Top end of a vertical screw lift. A fixed hollow spine stands inside a moving mast, with a lead screw running up its middle; this part closes the spine, guides the screw's free end and takes the upper end stop.

Coordinates are from the screw's axis, y toward the rear.
- Spine end, faced flat: M6 threads 15 mm deep at (±29, -27) and (±20, 28).
- Screw end: ball bearing 22 mm outside and 7 mm wide. It must be free to move along the axis as the screw warms. Its lower face is 1 mm above the spine's end.
- End stop: a rubber buffer 10 mm across is glued underneath at (0, -24). The lift can press on it with 450 N.
- The mast slides past all round. Its nearest faces are 56 mm from the axis at the front and at 120 degrees either way. At the rear, a bracket passes at y = 43.
- Yearly need: 200.

A flat plate does all three jobs, so I laser cut it from 6061 aluminium and ream the bearing's seat afterwards. The seat goes straight through at 22 mm and has no shoulder, which leaves the outer ring free to slide.

The plate is 8 mm thick. The bearing starts 1 mm above the spine and is 7 wide, so it ends flush with the top.

The outline is 74 x 72 mm with 8 mm corners. That leaves 8 mm or more from each screw's centre to the edge, 7 mm to the passing bracket, and about 9 mm to the mast's slanting faces.

The buffer sits nearly in line with the two front screws, 58 mm apart. At 450 N the strip in front of the bearing, 25 mm wide, sees 450 x 58 / 4 / (25 x 8² / 6) = 24 MPa, which is low for this alloy.

The model, in OpenSCAD:

```openscad
// Spine cap.

$fn = 96;

CLEAR_M6 = 6.6;
MAST_PLATE = 8;
SPINE_PORTS = [[-29, -27], [29, -27], [-20, 28], [20, 28]];
SMALL_BEARING = [8, 22, 7];
eps = 0.01;

module rectangle_rounded(width, height, r) {
    offset(r = r)
        square([width - 2 * r, height - 2 * r], center = true);
}

// Round holes in the sketch that is being drawn.
module circles(points, d) {
    for (p = points)
        translate(p)
            circle(d = d);
}

module spine_cap() {
    linear_extrude(height = MAST_PLATE)
        difference() {
            rectangle_rounded(74, 72, 8);
            circles(SPINE_PORTS, CLEAR_M6);
            circle(d = SMALL_BEARING[1]);
        }
}

spine_cap();
```
